One chain drives seven rollers by running straight across the tops of their sprockets. The middle ones have no wrap, so the chain could climb out of the teeth when a roller jams. Design what holds it down.

Origin: the middle sprocket's centre, in the chain's mid-plane. The sprockets stand at 38.1 mm pitch, the end ones at ±114.3 mm. The chain is 6.4 mm wide over its plates, and its top edge runs 19.2 mm above the axes. Past the end sprockets it turns down round the same radius. The teeth reach 1.6 mm past the pitch line.

Above the run is the flat steel roof of a support, which can be set up or down by 1 mm and takes M4 screws from below. The chain is greased, moves at about 8.5 mm/s and may push up with some 125 N, by estimate. It gets warm. We need 3,000 a year.

The chain's steel plates rub along this piece, so it must be hard; being backed by the roof, it needn't be thick. I use a flat strip of 0.8 mm spring-hard stainless 301, laser cut, with nothing to bend.

It is 12 mm wide, nearly 3 mm more than the chain's plates on each side. Set 0.4 mm above the chain, it lets the chain lift by only a quarter of the 1.6 mm that the teeth reach past the pitch line.

The length is 280 mm, so the strip runs past both end sprockets. Its two 4.5 mm holes are at ±132 mm, where the chain has already turned down and clears the screw heads by about 3 mm.

One weakness remains. 301 grows more than a ferritic support, so when hot the strip can bow and lie on the chain. It then costs some drag but still holds the chain in mesh.

CAD program (FreeCAD, mm):

```python
"""Chain guide. The strip's underside is z = 0, and the run goes along y.
The brief's origin, the middle sprocket's centre in the chain's mid-plane, lies here at (13.4, 0, -19.6)."""

import FreeCAD as App
import Part
from FreeCAD import Vector

SHEET = 0.8
CLEAR = 4.5
TOOTH_W = 2.8
SPROCKET_X = 12
CHAIN_X = SPROCKET_X + TOOTH_W / 2
SUPPORT_L = 280
GUIDE_W = 12
GUIDE_SCREWS = [(CHAIN_X, side * (SUPPORT_L / 2 - 8)) for side in (-1, 1)]

strip = Part.makeBox(GUIDE_W, SUPPORT_L, SHEET, Vector(CHAIN_X - GUIDE_W / 2, -SUPPORT_L / 2, 0))
corners = [e for e in strip.Edges if abs(e.tangentAt(e.FirstParameter).z) > 0.99]
strip = strip.makeFillet(2, corners)

holes = [Part.makeCylinder(CLEAR / 2, SHEET + 2, Vector(x, y, -1)) for x, y in GUIDE_SCREWS]
guide = strip.cut(holes)

result = guide
Part.show(result)
```
